- The working surface of an optical table, 1250 x 950 mm. Users screw instruments to it, set magnetic bases on it and wipe it with alcohol.
- Datum: the centre of the table.
- Holes: M6 threads on a 25 mm grid, 48 x 36, centred on the datum, with a pitch error of at most 0.1 mm.
- Under each hole is a plastic cup with a 9 mm mouth, bonded to the underside. Boards and steel walls support the rim.
- A mounting screw may pull with 3 kN.
- The surface must be flat and free of glare from laser light.
- 300 a year. With this many holes, the cost of each one matters.

Magnetic bases rule out the common 304 grade, so the sheet is 430 stainless, which is magnetic and stands up to alcohol.

There are 1,728 threads in each skin. A turret press punches and taps them in one setting, which holds the grid's pitch and keeps each hole cheap. The press available takes stainless sheet of 4 mm at most, so I start there. The sheet is levelled after punching and ground to 3.9 mm for a flat, matte face, then passivated.

That leaves 3.9 turns of M6 thread. Taking half of π x 5 x 3.9 as the sheared area, or 31 mm², a 3 kN pull gives 98 MPa. This is sound for mounting screws, but a thicker skin would forgive more abuse. The outer holes lie 37.5 mm from the edges, and the corners have a 3 mm radius.

The model, in CadQuery:

```python
"""Top skin."""

import cadquery as cq

LENGTH = 1250
WIDTH = 950
SKIN_T = 3.9
SKIN_R = 3
GRID, BORDER, GRID_HOLE = 25, 37.5, 6  # table holes M6 at 25
COLUMNS, ROWS = round((LENGTH - 2 * BORDER) / GRID) + 1, round((WIDTH - 2 * BORDER) / GRID) + 1

skin = (
    cq.Workplane("XY")
    .rect(LENGTH, WIDTH)
    .rarray(GRID, GRID, COLUMNS, ROWS)
    .circle(GRID_HOLE / 2)
    .extrude(SKIN_T, clean=False)
    .edges("|Z and (<X or >X)")
    .fillet(SKIN_R)
)

result = skin
```
